A gear case hangs on a cart's axle, and this pin stops it from turning. Measure along the pin from the case's middle. On each side a rubber bush with a 30 mm bore lies between 3 and 86 mm, loaded at 43. Outside them are two fixed arms, 15 mm thick, with reamed 30 mm holes; their inner faces are at 88.

A laden brake stop puts 29 kN across the pin, shared by the bushes, and it reverses with the direction of travel. A 5 mm keeper plate is screwed to the outer face of one arm, with its straight edge 11.3 mm from the pin's axis. It has to keep the pin from sliding out either way. The pin must slide in by hand and come out again years later. Sixty a year, under the cart, in dust and some damp.

Each bush pushes 14.5 kN at 43 mm, and the arms hold the pin at 95.5, so it bends with 14.5 × 52.5 = 760 N m. On a 30 mm section that's about 290 MPa. Mild steel would yield; quenched and tempered 42CrMo4 yields at more than twice that.

It starts as bright bar, is faced and grooved on the lathe, then ground to 29.94 mm, which gives a sliding fit in the reamed holes. Zinc keeps it from rusting in.

The pin is 226 mm long. One end passes its arm by 4 mm, the other by 16 to make room for the keeper. The groove there is 5.5 mm wide and 22 mm across at its floor, so the 5 mm plate drops in beside it with 0.3 mm to spare and stops the pin sliding either way. It lies outside the arm, where no bending reaches it. Both ends are chamfered 1 mm to find the holes.

CAD program (OpenSCAD, mm):

```openscad
// Torque pin.

$fn = 96;

WEB_T = 15;
LIGHT = 5;
CASE_HALF = 83;
PIN_D = 30;
BUSH_NOSE = 3;
ARM_PLAY = 2;
ARM_Z = CASE_HALF + BUSH_NOSE + ARM_PLAY;

KEEPER_GROOVE_D = PIN_D - 8;
PIN_SHOULDER = -ARM_Z - WEB_T;

start = PIN_SHOULDER - 16;
end = 4 - PIN_SHOULDER;
edge = 1;  // lead-in chamfer
pin_r = (PIN_D - 0.06) / 2;
groove_r = KEEPER_GROOVE_D / 2;
groove_start = PIN_SHOULDER - LIGHT - 0.5;

// A half section from (radius, z), to revolve about z.
module half_section() {
    polygon([
        [0, start],
        [pin_r - edge, start],
        [pin_r, start + edge],
        [pin_r, groove_start],
        [groove_r, groove_start],
        [groove_r, PIN_SHOULDER],
        [pin_r, PIN_SHOULDER],
        [pin_r, end - edge],
        [pin_r - edge, end],
        [0, end]
    ]);
}

rotate_extrude() half_section();
```
